- Last gear of a vacuum roller's drive; it turns the roller at 1,250 rpm and carries that end of it.
- Datum: the gear case's roller-side face, z 0, positive away from the roller.
- Driven by a 34-tooth gear: module 0.6, 20°, profile shift −0.3, 16.8 mm away, z 7.3 to 12.3.
- Runs in two plain bores: 7.25 mm narrowing to 7.1, z 2 to −3.8; and 7.2 mm, z 13.5 to 15.5. The case's inner walls stand at z 2 and 13.5.
- The roller has a 5.2 mm square socket, z −5.5 to −13. The owner tilts the roller off by hand.
- Torque 0.06 N m, and 0.24 in a jam.
- Fine dust, greased bores.
- 200,000 a year.

A centre distance of 16.8 mm with a 34-tooth mate leaves 22 teeth. I shift them by +0.3 to match the mate. A jam puts 0.24 N m / 6.6 mm = 36 N on a tooth 5 mm wide, or about 35 MPa. Acetal bears that briefly and runs well in plain bores, so gear, journals and drive are one moulding.

The journals are 7 mm, slightly tapered for draft. Shoulders of 9 mm leave 0.1 mm to one case wall and 0.2 to the other.

The drive is a 4.8 mm square, tapered by 3° a side, so that the roller can tilt off it. At its root a jam causes about 11 MPa of shear.

Holes from both ends core out the thick middle and leave a 2 mm web between them. The mould parts at the face of the teeth and needs no slides.

CAD program (FreeCAD, mm):

```python
"""Roller gear."""

import FreeCAD as App
import Part
from FreeCAD import Vector
from math import acos, cos, degrees, pi, radians, sin, tan

DRAFT, SLIM = 1, 0.6  # mould draft: usual, and on tall walls
WALL = 2
ROLLER_WHEEL = (0.6, 22, 0.3)
BACKLASH = 0.15
CASE_FLOOR, CASE_H = 2, 13.5  # the gear case's inner walls


def polar(r, angle, z=0):
    return Vector(r * cos(radians(angle)), r * sin(radians(angle)), z)


def teeth(module, count, shift):
    """Involute spur teeth of 20 degrees; one tooth points along +x."""
    pitch, pressure = module * count / 2, radians(20)
    base, tip, root = pitch * cos(pressure), pitch + module * (1 + shift), pitch - module * (1.25 - shift)
    roll = lambda a: tan(a) - a
    half = lambda r: degrees((pi / 2 + 2 * shift * tan(pressure) - BACKLASH / 2) / count + roll(pressure) - roll(acos(min(base / r, 1))))
    flank, edges = (root, (root + tip) / 2, tip), []
    for k in range(count):
        a, step = 360 * k / count, 360 / count
        rise, fall = ([polar(r, a + way * half(r)) for r in flank] for way in (-1, 1))
        edges += [Part.Arc(*rise).toShape(), Part.makeLine(rise[2], fall[2]), Part.Arc(*fall[::-1]).toShape(),
                  Part.makeLine(fall[0], polar(root, a + step - half(root)))]
    return Part.Face(Part.Wire(edges))


def disc(d, z0, z1, draft=DRAFT):
    """A round boss or hole from z0 to z1, narrowing by the draft."""
    h = abs(z1 - z0)
    return Part.makeCone(d / 2, d / 2 - h * tan(radians(draft)), h, Vector(0, 0, z0), Vector(0, 0, z1 - z0))


def square(across, z0, z1, draft=DRAFT):
    """A square peg from z0 to z1, narrowing by the draft."""
    ends = []
    for z in (z0, z1):
        s = across / 2 - abs(z - z0) * tan(radians(draft))
        ends.append(Part.makePolygon([Vector(x * s, y * s, z) for x, y in ((1, 1), (-1, 1), (-1, -1), (1, -1), (1, 1))]))
    return Part.makeLoft(ends, True, True)


gear = teeth(*ROLLER_WHEEL)
gear.translate(Vector(0, 0, 7.3))
p = gear.extrude(Vector(0, 0, 12.3 - 7.3))
p = p.multiFuse([
    disc(9, 7.3, CASE_FLOOR + 0.1),
    disc(7, CASE_FLOOR + 0.1, -5.1, SLIM),
    square(4.8, -5.1, -11.5, 3),  # tapered, so that the roller tilts off it
    disc(9, 12.3, CASE_H - 0.2),
    disc(7, CASE_H - 0.2, CASE_H + WALL, SLIM),
]).removeSplitter()
p = p.cut(disc(3.8, CASE_H + WALL, -3, SLIM))
p = p.cut(Part.makeCylinder(1, 6.5, Vector(0, 0, -11.5)))

result = p.removeSplitter()
Part.show(result)
```
